At the bottom of a slewing column, something has to tie the bearing tube to the walls round it. Take the slew axis as the datum, with y rearward, in mm.

The tube is 114 in outside diameter, and its lower bush is centred 24 above the column's bottom edge. Two 12 mm side plates have their inner faces at x = ±68 and reach back to y = 106. A 12 mm slew lever is welded to the outside of the right one, at x = -80, from y = -93 to 90 and 10 to 22 above the bottom edge. The front wall's inner face is at y = -75. There is no rear wall this low.

When the boom pulls hard, the lower bush pushes the tube sideways with up to 119 kN. Slewing also passes 5 kNm round the axis. The underside faces mud and spray. 40 a year.

The 119 kN acts level, so a level plate carries it in its own plane, straight from tube to walls. It lies 6 to 18 mm above the bottom edge, close to the bush's middle, which keeps bending in the tube small.

The plate is 12 mm S355, laser-cut, 136 mm wide between the side plates and from the front wall back to y = 100. Along its two long edges 119,000 / (2 x 175 x 12) makes 28 MPa in shear. It stops 6 mm inside the side plates' rear edges, so there is room to weld.

A tab, 52 mm long, goes right through each side plate. It fixes the plate's height and position during welding and can be welded from outside. The slew lever covers most of the right tab, so that one is welded and ground flush before the lever goes on.

The hole is 114.4 mm. The tube slides in by hand, and its bush seats are finished after welding.

The model, in build123d:

```python
"""Column foot. The origin is on the slew axis at the plate's underside, 6 above the column's bottom edge."""

from build123d import *

PLATE = 12  # this plate, and the side plates that its tabs go through
SLOT_PLAY = 0.4  # of a tab in its slot, and of a tube in its hole
COLUMN_IN = 68
FRONT_Y = -85
FRONT_T = 10
RIB_END = 100
FOOT_TAB = (35, 87)
SLEW_TUBE_D = 114


def outline(points, mode=Mode.ADD):
    """A polygon in the current sketch, whichever way round its corners are listed."""
    turn = sum(a[0] * b[1] - b[0] * a[1] for a, b in zip(points, points[1:] + points[:1]))
    Polygon(*(points if turn > 0 else points[::-1]), align=None, mode=mode)


def span(x0, x1, y0, y1, mode=Mode.ADD):
    outline([(x0, y0), (x1, y0), (x1, y1), (x0, y1)], mode)


def holes(d, places):
    with Locations(*places):
        Circle(d / 2, mode=Mode.SUBTRACT)


tab = FOOT_TAB

with BuildPart() as rib:
    with BuildSketch():
        span(-COLUMN_IN, COLUMN_IN, FRONT_Y + FRONT_T, RIB_END)
        span(-COLUMN_IN - PLATE, COLUMN_IN + PLATE, *tab)
        holes(SLEW_TUBE_D + SLOT_PLAY, [(0, 0)])
    extrude(amount=PLATE)

result = rib.part
```
